- Carries six cable glands and a key switch on the outer side wall of a relay box.
- Datum: panel centre on the wall; x rearward from the box's door, y up.
- The wall has seven 36 mm openings, at (30, 70), (-7, -33), (-55, -70), (-60, 25), (-13, 23), (-5, -80), and for the switch (-50, 77).
- Glands and switch have M20 x 1.5 threads, 9 and 8 mm long. Their locknuts are 4 mm thick and 24 mm across flats.
- The wall offers M5 threads at (±98, ±95).
- Room on the wall: x from -119, where the door's flange ends, to 111, where the wall's bend begins; y within ±111.
- Cables are pulled now and then. The box stands outdoors and gets splashed.
- Number needed: one a year.

Seven threaded fittings must be clamped in a plate thin enough for their short threads. At 3 mm, plate and 4 mm locknut take 7 mm of the 8 or 9 available. The same thickness is stiff enough for a tug on a cable. I cut it by laser from 5052-H32 sheet.

The holes are 20.5 mm, centred on the wall's openings. A locknut is about 28 mm across its corners, so it passes into a 36 mm opening and bears on the panel's back. The whole panel can then be taken off from outside with its fittings in place.

The outline is 218 x 214 mm with 4 mm corners. It leaves at least 11 mm from each 5.5 mm screw hole's centre to the edge, and stays clear of door flange and bend. With screws only at the corners, 196 and 190 mm apart, water creeps along a bare joint to the openings. So before the panel is screwed on, the wall gets a bead of non-hardening sealant round each opening, where at least 9 mm of flat metal is left for it, and round each screw's thread, which also leads into the box. A dab under each screw's head closes the way down its hole. The sealant stays soft, so the panel still comes off; the beads are laid anew each time. Whether the joint then keeps splashes out is to be tested.

CAD program (OpenSCAD, mm):

```openscad
// Connector panel.

$fn = 96;

CLEARANCE = 5.5;  // M5
GLAND_THREAD = 20;

DECK_Z = 1170;
PAD_T = 6;
DECK_T = 8;
RELAY_L = 222;
RELAY_FLOOR = DECK_Z + DECK_T + PAD_T;
PANEL_Y = -1005;
PANEL_Z = RELAY_FLOOR + RELAY_L / 2;
PANEL_T = 3;
PANEL_SCREWS = grid(98, 95, PANEL_Y, PANEL_Z);
PANEL_GLANDS = [[-975, 1365], [-1012, 1262], [-1060, 1225], [-1065, 1320], [-1018, 1318], [-1010, 1215]];
START_SWITCH = [-1055, 1372];  // the engine's key
PANEL_HOLES = concat(PANEL_GLANDS, [START_SWITCH]);

function grid(dx, dy, x = 0, y = 0) = [for (i = [-1, 1], j = [-1, 1]) [x + i * dx, y + j * dy]];

module rectangle(length, width, radius) {
    offset(r = radius)
        square([length - 2 * radius, width - 2 * radius], center = true);
}

module holes(points, d) {
    for (p = points)
        translate(p - [PANEL_Y, PANEL_Z])
            circle(d = d);
}

// It goes on over beads of non-hardening sealant, round each of the wall's openings and threads, with a dab under each screw's head
module connector_panel() {
    linear_extrude(PANEL_T)
        difference() {
            rectangle(218, 214, 4);
            holes(PANEL_SCREWS, CLEARANCE);
            holes(PANEL_HOLES, GLAND_THREAD + 0.5);
        }
}

connector_panel();
```
